A robot's side brush hangs from the last gear of a small gearbox. Gear and output shaft are to be designed together. Levels run from the motor's face towards the floor.

- Bearings: a 6.2 mm hole in the case's plate, levels 0 to 2, and an 8.2 mm hole in the cover, levels 11.9 to 14.9. Both are acetal.
- Driving gear: acetal, module 0.6, 13 teeth shifted by +0.4 module, levels 6.8 to 11.6, centre distance 17.94 mm. Reduction 3.54.
- On the same axis as that gear sits a wheel of 10.6 mm radius, up to level 6.8.
- Brush hub: a square socket, 5.5 mm across flats and 3.8 mm deep, with its floor at level 24. A 2.9 mm thread-forming screw comes through it up to level 17.
- Torque 0.03 N m, 0.1 N m when snagged; 320 rpm.
- The brush is replaced by the owner.
- 300,000 a year.

The reduction asks for 46 teeth, and the distance then fits without shifting them. I mould gear and shaft in one nylon piece: nylon runs well against the acetal pinion and bearings, and it holds a thread-forming screw.

The teeth lie at levels 7.6 to 11.6, because the neighbouring wheel overlaps them in plan and ends at 6.8. A snag puts 100 / 13.8 = 7 N on a tooth, which is little over 4 mm of face.

A 6 mm journal turns in the plate, and a shoulder at level 2.3 limits the end play. Below the teeth the shaft is 8 mm thick and runs in the cover.

The last 4 mm are a square of 5.4 mm, so the hub is driven by flats and the screw only holds it on. A 2.3 mm pilot hole takes the screw over 7 mm.

Above that the core is opened to 3.4 mm, and the gear is thinned to a 2.2 mm web. This makes the section more even and keeps the teeth round. The collar between core and web stays thick, at 3.9 mm: it may sink or hold voids, but it lies evenly round the axis.

The part in CadQuery (millimetres):

```python
"""Brush gear."""

import math
import cadquery as cq

DRAFT = 0.6
PILOT = 2.3
BRUSH_GEAR = (0.6, 46)
BACKLASH = 0.2  # in modules
GEAR_RIM = 1.8
LOW_T = 2.3
HIGH_T = 7.6
GEARS_T = 11.6


def polar(r, angle):
    return r * math.cos(math.radians(angle)), r * math.sin(math.radians(angle))


def toothed(gear, start, end):
    """An involute spur gear of 20 degrees, with a tooth on the x axis."""
    m, count = gear
    pitch, alpha = m * count / 2, math.radians(20)
    base, root, tip = pitch * math.cos(alpha), pitch - m * 1.25, pitch + m
    involute = lambda a: math.tan(a) - a
    thick = m * (math.pi / 2 - BACKLASH / 2)
    half = lambda r: math.degrees(thick / 2 / pitch + involute(alpha) - involute(math.acos(min(base / r, 1))))
    mid = (root + tip) / 2
    sketch = cq.Workplane("XY", origin=(0, 0, start)).moveTo(*polar(root, -half(root)))
    for k in range(count):
        a = k * 360 / count
        if k:
            sketch = sketch.lineTo(*polar(root, a - half(root)))
        sketch = (
            sketch.threePointArc(polar(mid, a - half(mid)), polar(tip, a - half(tip)))
            .lineTo(*polar(tip, a + half(tip)))
            .threePointArc(polar(mid, a + half(mid)), polar(root, a + half(root)))
        )
    return sketch.close().extrude(end - start)


def rim_r(gear):
    """The middle of the rim under its teeth."""
    return gear[0] * (gear[1] / 2 - 1.25) - GEAR_RIM / 2


def dished(wheel, gear, hub_r, start, end, depth):
    """Thins a wheel to a web between hub and rim."""
    for z in (start, end - depth):
        ring = (
            cq.Workplane("XY", origin=(0, 0, z))
            .circle(rim_r(gear) - GEAR_RIM / 2)
            .circle(hub_r)
            .extrude(depth)
        )
        wheel = wheel.cut(ring)
    return wheel


BRUSH_SHAFT_D, BRUSH_SQUARE, BRUSH_SHAFT_T = 8, 5.4, 24


def make_brush_gear():
    wheel = dished(toothed(BRUSH_GEAR, HIGH_T, GEARS_T), BRUSH_GEAR, 5.5, HIGH_T, GEARS_T, 0.9)

    # the shaft narrows away from the wheel on both sides
    lower = cq.Workplane("YX", origin=(0, 0, HIGH_T)).circle(BRUSH_SHAFT_D / 2).extrude(HIGH_T - LOW_T, taper=DRAFT)
    journal = cq.Workplane("XY").circle(6 / 2).extrude(LOW_T)
    upper = (
        cq.Workplane("XY", origin=(0, 0, GEARS_T))
        .circle(BRUSH_SHAFT_D / 2)
        .extrude(BRUSH_SHAFT_T - 4 - GEARS_T, taper=DRAFT)
    )
    square = (
        cq.Workplane("XY", origin=(0, 0, BRUSH_SHAFT_T - 4))
        .rect(BRUSH_SQUARE, BRUSH_SQUARE)
        .extrude(4, taper=DRAFT)
    )
    gear = wheel.union(lower).union(journal).union(upper).union(square)

    bore = cq.Workplane("XY").circle(3.4 / 2).extrude(BRUSH_SHAFT_T - 9, taper=DRAFT)
    pilot = cq.Workplane("XY").circle(PILOT / 2).extrude(BRUSH_SHAFT_T)
    return gear.cut(bore).cut(pilot)


result = make_brush_gear()
```
